- Carries a sweeper's lidar above its covers, and must hold it steady.
- Datum: floor under the drive axle; x left, y rearward, z up, in mm.
- Lidar: 265 g. Base centred about y −288, z 599, tipped 7 degrees nose-down, with four M3 threads on 48 × 36.
- A plastic pedestal round the lidar takes screws from below at (±45, −22) and (±50, 12), measured from the lidar's axis. With its guard it weighs about 0.1 kg.
- The lidar's 15 mm plug leaves on the left, 50 from its axis, with the lead going down.
- Foot: a 5 mm steel tray, top at z 390, with M5 threads at x ±40, y −226 and −204. Electrical units leave x −60 to 71 free there, and one ends at y −260.
- Shaking: roller 8 Hz, fan 61 Hz, the motors of the roller and the side brushes 50 Hz at rated speed, and a filter shaker at 50 Hz while parked.
- Build rate 1,000 a year.

Steadiness decides this one: any sway of the mast blurs the map. I make it from one piece of 5 mm S235, 116 mm wide, with two bends: a foot, an upright and a tipped shelf. The width nearly fills the space between the electrical units.

The upright is 209 mm high. Its stiffness is 3 × 210,000 × 1,208 / 209³ = 83 N/mm, and with about 1 kg acting at the top it rings near 45 Hz. That is far above the roller's 8 Hz and below the fan's 61, but close to the shaker's 50, which runs only while the machine is parked. The motors of the roller and the side brushes turn at 50 Hz too, and they run while the lidar maps. Any give in the tray lowers the mast's 45 Hz, so it is to be tested, with those motors run through all their sweeping speeds.

The foot runs rearward and the shelf forward, which puts the upright behind the unit that ends at y −260. The 7 degrees are in the upper bend, so the lidar bolts flat to the shelf. A 17 mm notch, open at the left edge, passes the plug. The small screw holes are drilled, and the mast is powder coated.

The part in build123d (millimetres):

```python
"""Lidar mast."""

import math
from build123d import *

LIDAR_AT, LIDAR_TILT, LIDAR_BASE = (0, -292, 631), 7, -32
PEDESTAL_SCREWS = [(45, -22), (50, 12)]
LIDAR_SCREWS = (24, 18)
LIDAR_SOCKET = (32.5, -5, -23)
PLATE = 5
FRAME_TOP_Z = 385
TRAY_TOP = FRAME_TOP_Z + PLATE
MAST_W, MAST_SCREW_X, MAST_SCREW_Y = 116, 40, (-226, -204)
Z = Vector(0, 0, 1)
SIDES = (1, -1)
CUT = Mode.SUBTRACT
UP = (Align.CENTER, Align.CENTER, Align.MIN)


def box2(w, h, r=0, at=(0, 0)):
    return [(at[0] + i * w / 2, at[1] + j * h / 2, r) for i, j in ((1, -1), (1, 1), (-1, 1), (-1, -1))]


def outline(corners, inset=0):
    """A face from corners (u, v) or (u, v, radius), drawn in by inset."""
    points = [Vector(c[0], c[1]) for c in corners]
    sense = math.copysign(1, sum(a.cross(b).Z for a, b in zip(points, points[1:] + points[:1])))
    stops = []
    for k, corner in enumerate(corners):
        come, go = (points[k] - points[k - 1]).normalized(), (points[(k + 1) % len(points)] - points[k]).normalized()
        turn = math.atan2(come.cross(go).Z, come.dot(go))
        point = points[k] + Z.cross(come + go) * (sense * inset / (1 + come.dot(go)))
        r = corner[2] - inset * math.copysign(1, turn * sense) if len(corner) > 2 and corner[2] else 0
        if r < 0.01 or abs(turn) < 1e-6:
            stops.append([point])
        else:
            reach = r * math.tan(abs(turn) / 2)
            stops.append([point - come * reach, point + (go - come).normalized() * (math.hypot(r, reach) - r), point + go * reach])
    edges = []
    for stop, following in zip(stops, stops[1:] + stops[:1]):
        if len(stop) == 3:
            edges.append(Edge.make_three_point_arc(*stop))
        if (following[0] - stop[-1]).length > 1e-6:
            edges.append(Edge.make_line(stop[-1], following[0]))
    return Face(Wire(edges))


def obround(w, h, at=(0, 0)):
    return box2(w, h, min(w, h) / 2, at)


def strip(line, t):
    """Corners of a bent sheet's section about its middle line; the inside radius is one thickness."""
    points, left, right = [Vector(*p) for p in line], [], []
    for k, p in enumerate(points):
        come = (p - points[k - 1] if k else points[1] - p).normalized()
        go = (points[k + 1] - p).normalized() if k + 1 < len(points) else come
        side, turn = Z.cross(come + go) * (t / 2 / (1 + come.dot(go))), come.cross(go).Z
        radii = (0, 0) if abs(turn) < 1e-9 else (t, 2 * t) if turn > 0 else (2 * t, t)
        left.append(((p + side).X, (p + side).Y, radii[0]))
        right.append(((p - side).X, (p - side).Y, radii[1]))
    return left + right[::-1]


SIDE = Plane.YZ
FRONT = Plane.XZ


def level(plane, at):
    """The plane moved to a coordinate; on FRONT that coordinate is y."""
    return plane.offset(-at if plane is FRONT else at)


def pad(plane, corners, start, end, mode=Mode.ADD, inset=0):
    """Extrudes an outline between two levels."""
    way = level(plane, end).origin - level(plane, start).origin
    extrude(level(plane, start) * outline(corners, inset), amount=way.length, dir=way.normalized(), mode=mode)


def rods(places, d, start, end, mode=Mode.ADD, d_end=None):
    """A cylinder, or a cone that ends at d_end, along the z axis of each place."""
    low, high = (d, d_end) if start < end else (d_end, d)
    with Locations(*[(p if isinstance(p, Location) else Pos(*p)) * Pos(0, 0, min(start, end)) for p in places]):
        if d_end is None:
            Cylinder(d / 2, abs(end - start), align=UP, mode=mode)
        else:
            Cone(low / 2, high / 2, abs(end - start), align=UP, mode=mode)


def holes(places, d, start=-20, end=20):
    rods(places, d, start, end, CUT)


LIDAR = Pos(*LIDAR_AT) * Rot(LIDAR_TILT, 0, 0)
PEDESTAL_BOSSES = [Pos(s * x, y, LIDAR_BASE) * Rot(180, 0, 0) for x, y in PEDESTAL_SCREWS for s in SIDES]


def grid(size, centre=(0, 0)):
    return [p[:2] for p in box2(*size, at=centre)]


MAST_FEET = [(s * MAST_SCREW_X, y) for s in SIDES for y in MAST_SCREW_Y]
LIDAR_HOLES = grid([2 * v for v in LIDAR_SCREWS])  # Livox Mid-360: four M3 on 48 x 36
LIDAR_PLUG_D, LIDAR_PLUG_X = 15, LIDAR_SOCKET[0] + 18

tip, knee = [(LIDAR * Pos(0, y, LIDAR_BASE - PLATE / 2)).position for y in (-33, 42)]
foot = TRAY_TOP + PLATE / 2
with BuildPart() as mast:
    pad(SIDE, strip([(tip.Y, tip.Z), (knee.Y, knee.Z), (knee.Y, foot), (MAST_SCREW_Y[1] + 9, foot)], PLATE), -MAST_W / 2, MAST_W / 2)
    holes([LIDAR * Pos(x, y, LIDAR_BASE) for x, y in LIDAR_HOLES], 3.4, -6, 1)
    holes([LIDAR * p for p in PEDESTAL_BOSSES], 3.9, -1, 6)
    pad(Plane(LIDAR), obround(60, LIDAR_PLUG_D + 2, (LIDAR_PLUG_X + 21, LIDAR_SOCKET[1])), LIDAR_BASE - 6, LIDAR_BASE + 1, CUT)
    holes([(*p, foot) for p in MAST_FEET], 5.5, -3, 3)

result = mast.part
```
